- Sits on a propeller motor's shaft between two 6002 ball bearings.
- The bearings' facing sides are 16 mm apart. Their inner rings are about 20 mm in outside diameter at the face.
- Shaft: 15.006 mm. The housing between the bearings is bored to 28 mm, which leaves a shoulder for each outer ring, 16 mm apart, and stands still; the spacer turns with the shaft at up to 3,300 rpm.
- An M6 screw in the shaft's end clamps the inner rings together, with up to about 6 kN.
- Humid air with traces of farm chemicals.
- Needed: 800 a year.

Without a solid path between the inner rings, the end screw's 6 kN would pass through the balls and preload them. The spacer gives it that path.

It is a plain ring 16 mm long. The bore is 15.1 mm, so it slides over the shaft, which the bearings alone should locate. The outside is 19 mm: that bears on the inner rings only, stays off the seals, and clears the housing by 4.5 mm all round. The wall's area is 104 mm², so the clamping stress is 6,000 / 104 = 58 MPa.

I turn it from 303 stainless bar. It cuts freely, needs no plating that would alter the length, and doesn't rust beside the bearings. The two faces must be parallel, or they would tilt the rings. The length must match the distance between the housing's shoulders to 0.02 mm: with a shorter spacer, the screw would draw the inner rings together and load the balls before the gap closed.

CAD program (FreeCAD, mm):

```python
"""Bearing spacer. Between the inner rings, so that the end screw's pull doesn't pass through the balls.
It is drawn at its height in the motor, from z = 51 to 67."""

import FreeCAD as App
import Part
from FreeCAD import Vector

BEARING_Z, BEARING = (42, 67), (15, 32, 9)  # 6002


def ring(outer, inner, z0, z1):
    base = Vector(0, 0, z0)
    return Part.makeCylinder(outer / 2, z1 - z0, base).cut(Part.makeCylinder(inner / 2, z1 - z0, base))


spacer = ring(19, BEARING[0] + 0.1, BEARING_Z[0] + BEARING[2], BEARING_Z[1])

result = spacer
Part.show(result)
```
